Seal needed between the chassis and the chamber lid of a window robot. It keeps in a suction of 3.45 kPa, and parts the damp air from two greased gear rooms.

The faces are parallel and 1.0 mm apart when screwed down. The chassis's walls are 2.0 to 2.1 mm wide at the top. Measured inside them, from the robot's middle:
- air: a circle 78 across in the middle and one 82 across at x ±73, joined at the +x end by a duct from y -40 to 29;
- each gear room: a circle 63.2 across at x ±73, one 37.6 across at (39, -7.5), and a motor pocket 29 x 54.5 centred at (59.4, 27.3). The other end is the same, turned by 180°.

The mouldings may be slightly warped. Two motor leads of 1.2 mm, one above the other, pass under the seal from each gear room into the space inside the shell, in a notch 1.3 mm wide and 3.0 mm deep. Each motor's cooling air enters its gear room from that same space, and the fan draws it on into the suction through a notch 2 mm wide and 2.5 mm deep in the wall beside the motor. The seal must leave this second notch open. It is fitted by hand. 60,000 a year.

Soft foam suits this joint, because light plastic mouldings cannot squeeze solid rubber flat and may be warped. I take 1.5 mm self-adhesive closed-cell foam; open cells, squeezed this little, would let air and damp through. In the 1.0 mm gap it gives way by a third. Over a notch it can sink by 0.5 mm at most. That just reaches the upper lead and leaves about 1 mm² open beside the two leads, which does no harm, as the gear rooms are open to the space inside the shell anyway. The cooling notches keep at least 2 mm of their depth.

The whole seal is one die-cut piece with three openings: one for the air and one for each gear room. A single piece has no butt joints to leak, and it places all its strips at once when it is stuck to the lid.

The outer strip is 3.4 mm wide and the strips round the gear rooms about 3.1 mm. Both overhang the walls on each side, so a small error in sticking it down does not open the seal.

The model, in FreeCAD:

```python
"""Chamber gasket. One opening for the air, and one for each gear room."""

from math import cos, radians, sin, sqrt

import FreeCAD as App
import Part
from FreeCAD import Vector

DISC_X = 73
SPUR_M, PINION_TEETH, PINION_SHIFT, GEAR_TEETH = 0.8, 11, 0.4, 75
WORM_M, WORM_STARTS, WHEEL_TEETH, HELIX = 0.6, 2, 57, 12  # normal module; worm and wheel are right-handed
WORM_D, WHEEL_D = WORM_STARTS * WORM_M / sin(radians(HELIX)), WHEEL_TEETH * WORM_M / cos(radians(HELIX))
SPUR_CENTRES = SPUR_M * ((PINION_TEETH + GEAR_TEETH) / 2 + PINION_SHIFT) + 0.08
CLUSTER_Y = -7.5
CLUSTER_X = -sqrt(SPUR_CENTRES**2 - CLUSTER_Y**2)
MOTOR_X = CLUSTER_X + (WHEEL_D + WORM_D) / 2 + 0.05
WELL_R = 41
PLENUM_R = 39
DUCT, POCKET_W, POCKET_Y, GASKET_T, GASKET_W = (-65, 0, -40, 29), 29, 54.5, 1.5, 3.4
GEAR_ROOM_R = 31.6
WHEEL_ROOM_R = 18.8
ENDS = [
    App.Placement(Vector(-DISC_X, 0, 0), App.Rotation(Vector(0, 0, 1), 180)),
    App.Placement(Vector(DISC_X, 0, 0), App.Rotation()),
]  # disc A, disc B


def rounded_plate(x0, x1, y0, y1, radius):
    """A plate of the gasket's thickness with rounded corners."""
    box = Part.makeBox(x1 - x0, y1 - y0, GASKET_T, Vector(x0, y0, 0))
    return box.makeFillet(radius, [e for e in box.Edges if e.BoundBox.ZLength > GASKET_T / 2])


def gear_room_outline(grow):
    """The rooms of both drives in plan: output gear, worm wheel and motor."""
    room = [
        Part.makeCylinder(GEAR_ROOM_R + grow, GASKET_T),
        Part.makeCylinder(WHEEL_ROOM_R + grow, GASKET_T, Vector(CLUSTER_X, CLUSTER_Y, 0)),
        rounded_plate(
            MOTOR_X - POCKET_W / 2 - grow, MOTOR_X + POCKET_W / 2 + grow, -grow, POCKET_Y + grow, 2 + grow
        ),
    ]
    plates = [s.transformed(end.toMatrix()) for end in ENDS for s in room]
    return plates[0].multiFuse(plates[1:]).removeSplitter()


def chamber_outline(grow):
    """The chamber in plan: the fan's plenum, and at each end a duct, a well and the motor's pocket."""
    x0, x1, y0, y1 = DUCT
    g = grow + 1
    end_plates = [
        Part.makeCylinder(WELL_R + g, GASKET_T),
        rounded_plate(x0 - g, x1 + g, y0 - g, y1 + g, 7 + grow),
    ]
    plates = [s.transformed(end.toMatrix()) for end in ENDS for s in end_plates]
    plates.append(gear_room_outline(g))
    chamber = Part.makeCylinder(PLENUM_R + g, GASKET_T).multiFuse(plates).removeSplitter()
    bottom = min(chamber.Faces, key=lambda f: f.CenterOfMass.z)
    return bottom.makeOffset2D(-1).extrude(Vector(0, 0, GASKET_T))


openings = chamber_outline(-0.4).cut(gear_room_outline(GASKET_W - 0.7))
openings = openings.fuse(gear_room_outline(-0.4))
gasket = chamber_outline(GASKET_W - 0.4).cut(openings).removeSplitter()

result = gasket
Part.show(result)
```
